- Keeps dust and damp out of three 12 kV epoxy poles where a clear plastic cover closes their fronts.
- Heights are from the poles' lower edge.
- Poles: faces 114 × 436, at 132 pitch. Each has an opening 86 wide, from 32 to 405 high.
- Metal bars, 94 × 16, stand 10 mm out of each pole at heights 16 and 420. They pass the cover, which is 8 mm polycarbonate sheet, and are bolted to the 3 mm steel wall that backs it. That leaves 2.0 mm between cover and poles at the bars, however tight the bolts are.
- On each pole's centre line: a 20 mm rod at 130 slides 89.5, a 20 mm square earth contact with 4 mm corners stands still at 233, and a 24 mm rod at 365 slides 9. The cover leaves 1.5 mm round the rods.
- Operators look in through a wall window, 50 × 56, centred at 282.
- One set of three poles per panel, 1200 panels a year.

At the metal bars the gap is 2 mm at any bolt torque, so the thicknesses of rubber and cover decide the squeeze. A 2.5 mm sheet would be pressed by 0.5, or 20%, there. But 8 mm polycarbonate sheet can vary by 5%, or 0.4, which would make that anything from 0.1 to 0.9. The gasket is 4 mm thick, so it's pressed by 2, or 50%, and by 1.6 to 2.4 as the cover varies.

Between the bars, which are 404 apart, the squeeze of a solid sheet wouldn't hold. At 20% solid EPDM presses with about 1 MPa, or 28 N per mm of height on the two 14 mm rims of a pole. Cover and wall would bow by several millimetres under that, so at mid-height the squeeze would be all but lost, and damp could get in. So the sheet is soft closed-cell EPDM sponge, which at 50% presses with about a tenth of that, 2.8 N per mm. Held at the bars and along the wall's sides, cover and wall would bow by about 1.7 mm under the whole of it. But the sponge eases as they give way, and they settle at about 0.9. That leaves 1.1 mm of squeeze at mid-height, over a quarter of the sheet's thickness, or 0.9 with the thinnest cover.

One sheet of 378 × 436 serves all three poles. It's glued to the cover, so the fitter has one thing to line up. EPDM withstands the ozone that high voltage can make. The shape is flat and the edges need no finish, so a steel-rule die cuts it, which is cheap enough for 1200 a year.

The earth contact stands still, and its flange presses the sheet onto the cover, so its hole has exactly its size, 20. The cover leaves 1.5 mm open round each rod, which the rubber closes, wiping the rod as it slides. Over the pole's opening nothing squeezes the sheet round the rods, and a hole of the rod's own size would have no grip on it, so a die's error of a few tenths would leave a gap. A pole can also stand 0.5 off its place, by the play of its M10 bolts in 11 mm holes, which would use up all the grip of a hole 1 mm smaller. So the rod holes are 2 mm smaller than the rods, 18 and 22. That gives 1 mm of grip all round, and the rods' ends, which are chamfered by 1 mm, still enter. Round the metal bars the windows are 98 × 18, so no rubber gets caught under them; nearly 6 mm of seal is left between them and the pole's opening. The 50 × 56 windows keep the view of the earthed contacts clear.

CAD program (FreeCAD, mm):

```python
"""Pole gasket. x runs from the panel's left side and y up from the floor, so the poles' lower edge lies at y = 850."""

import FreeCAD as App
import Part
from FreeCAD import Vector

WIDTH = 420
MID = WIDTH / 2
POLES_X = (MID - 132, MID, MID + 132)
GASKET_FREE = 4  # soft closed-cell EPDM sponge, which is pressed to 2 at the metal bars
POLE_HALF = 57
POLE_Z = (850, 1286)
POLE_BOLT_X = 35
POLE_BOLTS_Z = (866, 1270)
INSERT_LONG = 94
INSERT_HALF = 8
BOTTLE_Z = 1215
CONTACT_Z = 1083
EARTH_SHANK = 20
DRAW_Z = 980
DRAW_ROD = 20
PUSH_ROD = 24
ROD_GRIP = 2  # the rods' holes are so much smaller, to seal and wipe them
SIGHT_Z = 1132
SIGHT_WINDOW = (50, 56)


def rect(u0, u1, v0, v1, radius):
    box = Part.makeBox(u1 - u0, v1 - v0, GASKET_FREE, Vector(u0, v0, 0))
    corners = [e for e in box.Edges if abs(e.Length - GASKET_FREE) < 1e-6]
    return box.makeFillet(radius, corners)


def window(size, x, y, radius):
    return rect(x - size[0] / 2, x + size[0] / 2, y - size[1] / 2, y + size[1] / 2, radius)


def round_hole(d, x, y):
    return Part.makeCylinder(d / 2, GASKET_FREE, Vector(x, y, 0))


def pole_holes(x):
    """Holes for a pole's bolts, rods and earth contact."""
    holes = [round_hole(11, x + side * POLE_BOLT_X, z) for side in (-1, 1) for z in POLE_BOLTS_Z]
    holes.append(round_hole(PUSH_ROD - ROD_GRIP, x, BOTTLE_Z))
    holes.append(round_hole(DRAW_ROD - ROD_GRIP, x, DRAW_Z))
    holes.append(window((EARTH_SHANK, EARTH_SHANK), x, CONTACT_Z, 4))
    return holes


def cover_features():
    """The sheet between cover and poles, with windows for the metal bars, which take in the bolts' holes."""
    edge = POLES_X[0] - POLE_HALF
    plate = rect(edge, WIDTH - edge, *POLE_Z, 5)
    for x in POLES_X:
        for hole in pole_holes(x):
            plate = plate.cut(hole)
    for x in POLES_X:
        for z in POLE_BOLTS_Z:
            plate = plate.cut(window((INSERT_LONG + 4, 2 * INSERT_HALF + 2), x, z, 3.5))
    return plate


gasket = cover_features()
for x in POLES_X:
    gasket = gasket.cut(window(SIGHT_WINDOW, x, SIGHT_Z, 8))

result = gasket
Part.show(result)
```
